Users push an M8 proximity switch up a slot in a gripper's side, and something must clamp its barrel there without crushing it, through robot accelerations and frequent changes. The flat seat for it is 29.5 mm wide and 15.5 high with 3.3 mm corners, and has two M4 threads 18 mm apart on its horizontal centre line; the 8 mm barrel stands upright midway between them and, pressed against the back of its slot, projects 3.9 mm from the seat. Jaws above reach 15 mm out from the seat when open, and the clamp should stay inside that; three to a gripper make 1,200 a year.

Clamping a thin switch barrel needs a cradle, not much force. The block is 6061-T6, milled from square bar and anodised, 29 by 11.5 mm and 10.5 thick.

A groove of 4 mm radius, 3.5 deep, runs up its back. The barrel projects 3.9 mm, so the block stops 0.4 mm short of the seat and the screws press on the switch, not on the housing. The matching radius spreads the load over the barrel.

Only the tightening limits that load. At an M4's usual 3 N·m the two screws would press with about 7.5 kN and could crush the switch, so they are tightened to 0.2 N·m. That gives about 250 N each, together 5.4 MPa over 8 by 11.5 mm of barrel, and friction front and back still holds some 100 N, against a few newtons from a switch of about 20 g. Medium thread locker, renewed at each change, keeps such lightly set screws from working loose. The old is first cleaned off screws and threads, as its drag could use up the 0.2 N·m and leave the switch unclamped.

Two M4 cap screws, 18 mm apart, straddle the switch. Their heads sink 4.4 mm and leave nothing to catch. Clamped, the block reaches 10.9 mm out, inside the open jaws' 15.

It fits the seat's width with 0.25 mm a side; the groove, bearing on the upright barrel, keeps it square. It is 4 mm lower than the seat, so its 1 mm corners clear the seat's 3.3 mm ones.

CAD program (build123d, mm):

```python
"""Switch bracket, lying on its back: z = 0 is the face toward the seat, z points out from the gripper and y is up."""

from build123d import *

EDGE = 0.4  # broken edges
CLEAR = {4: 4.5, 5: 5.5, 10: 11}
BRACKET_W = 29
BRACKET_H = 11.5
BRACKET_T = 10.5
BRACKET_CORNER = 1
CLAMP_D, CLAMP_DEPTH = 8, 3.5
BRACKET_PITCH = 18
BRACKET_SINK_D = 8
BRACKET_SINK = 4.4

with BuildPart() as bracket:
    with BuildSketch():
        RectangleRounded(BRACKET_W, BRACKET_H, BRACKET_CORNER)
    extrude(amount=BRACKET_T)
    chamfer(edges().group_by(Axis.Z)[-1], EDGE)
    with Locations((0, 0, CLAMP_DEPTH - CLAMP_D / 2)):
        Cylinder(CLAMP_D / 2, BRACKET_W, rotation=(90, 0, 0), mode=Mode.SUBTRACT)
    with Locations((0, 0, BRACKET_T)), GridLocations(BRACKET_PITCH, 0, 2, 1):
        CounterBoreHole(CLEAR[4] / 2, BRACKET_SINK_D / 2, BRACKET_SINK)

result = bracket.part
```
